Two of these screws, linked by a toothed belt, move the front tape rail of a bench-top taping machine from 8 to 72 mm tape width. Positions run rearward along the axis from the rear face of the front bearing.

- Front bearing: a bush or a gearbox's hollow shaft, 10 mm bore, reaching 16 mm forward. The gearbox's set screw grips at -4 mm.
- Two M12 jam nuts, each 6 mm thick, lie against that bearing and take up the end play.
- Rail nut: bronze, M12 x 1.75, 27 mm long. Its front face travels from 12 to 76 mm.
- Rear bush: 10 mm bore, from 140.6 to 156.6 mm.
- Belt pulley: 10 mm bore, from 157.6 to 178.6 mm, with its set screw at 160.6 mm.

The nut must be stopped at both ends of its travel without loading the bearings. The screw is turned by hand, with 3 N m at most, and greased twice a year. We need 400 a year.

The screw has to move the nut, locate itself between two bearings and stop the nut at both ends. I turn it from C45 against the tailstock.

The M12 thread ends at 103 mm in a 4 mm wide undercut. From there a 16 mm collar runs to within 0.03 mm of the rear bush. Its rear face takes thrust. Its front face is the inner stop, because the nut's rear end arrives at 76 + 27 = 103 mm. The jam nuts fill the first 12 mm and form the outer stop. Either stop force closes through screw and nuts alone.

The nut cannot pass the collar, so nut and jam nuts go on from the front, over a 9.95 mm journal. The rear journal has the same diameter and carries a milled flat for the pulley's set screw.

At 3 N m the 9.4 mm undercut sees 16 × 3,000 / (π × 9.4³) = 18 MPa in torsion, which is little for C45.

CAD program (FreeCAD, mm):

```python
"""Width screw. z runs rearward from the front bush or the gearbox. Two jam nuts there take up the end play; they and the collar stop the nut, so that no stop loads the bearings."""

import FreeCAD as App
import Part
from FreeCAD import Vector

RELIEF = (9.4, 4)  # DIN 76 thread undercut: diameter, width
TAPE_W = 24
TAPE_NARROWEST = 8
TAPE_WIDEST = 72
TRACK_PLAY = 0.4
GUIDE_WALL_Y = -105  # the fixed wall, on the side of the sprocket holes
WALL_V = 0.8
RAIL_Y = GUIDE_WALL_Y - TAPE_W - TRACK_PLAY + WALL_V  # the datum line
RAIL_T = 15
WIDTH_IN, WIDTH_OUT = TAPE_W - TAPE_NARROWEST, TAPE_WIDEST - TAPE_W
NUT_Y = RAIL_Y - RAIL_T
NUT_L = 27
JAM_NUT_T = 6
THREAD_Y0, THREAD_Y1 = NUT_Y - WIDTH_OUT - 2 * JAM_NUT_T, NUT_Y + NUT_L + WIDTH_IN
BUSH_FACE_Y = -63
WIDTH_THREAD, JOURNAL_D = 12, 10
BUSH_L = 16
WIDTH_PULLEY_Y, WIDTH_END_Y = -46, -24


def turned(*points):
    """Revolves a half section (r, z) about z."""
    corners = [Vector(r, 0, z) for r, z in points]
    face = Part.Face(Part.makePolygon(corners + corners[:1]))
    return face.revolve(Vector(0, 0, 0), Vector(0, 0, 1), 360)


def flat(r, span):
    """A flat for a set screw or spanner, r from the axis."""
    return Part.makeBox(10, 30, span[1] - span[0], Vector(r, -15, span[0]))


end, journal = WIDTH_END_Y - THREAD_Y0, JOURNAL_D - 0.05
edge = 0.5
shoulder = THREAD_Y1 - THREAD_Y0
collar_end = BUSH_FACE_Y - THREAD_Y0 - 0.03
relief_d, relief_w = RELIEF

screw = turned(
    (0, -BUSH_L),
    (journal / 2 - edge, -BUSH_L),
    (journal / 2, -BUSH_L + edge),
    (journal / 2, 1),
    (WIDTH_THREAD / 2, 1),
    (WIDTH_THREAD / 2, shoulder - relief_w),
    (relief_d / 2, shoulder - relief_w),
    (relief_d / 2, shoulder),
    (8, shoulder),
    (8, collar_end),
    (journal / 2, collar_end),
    (journal / 2, end - edge),
    (journal / 2 - edge, end),
    (0, end),
)
screw = screw.cut(flat(4.5, (WIDTH_PULLEY_Y - THREAD_Y0, end)))

result = screw
Part.show(result)
```
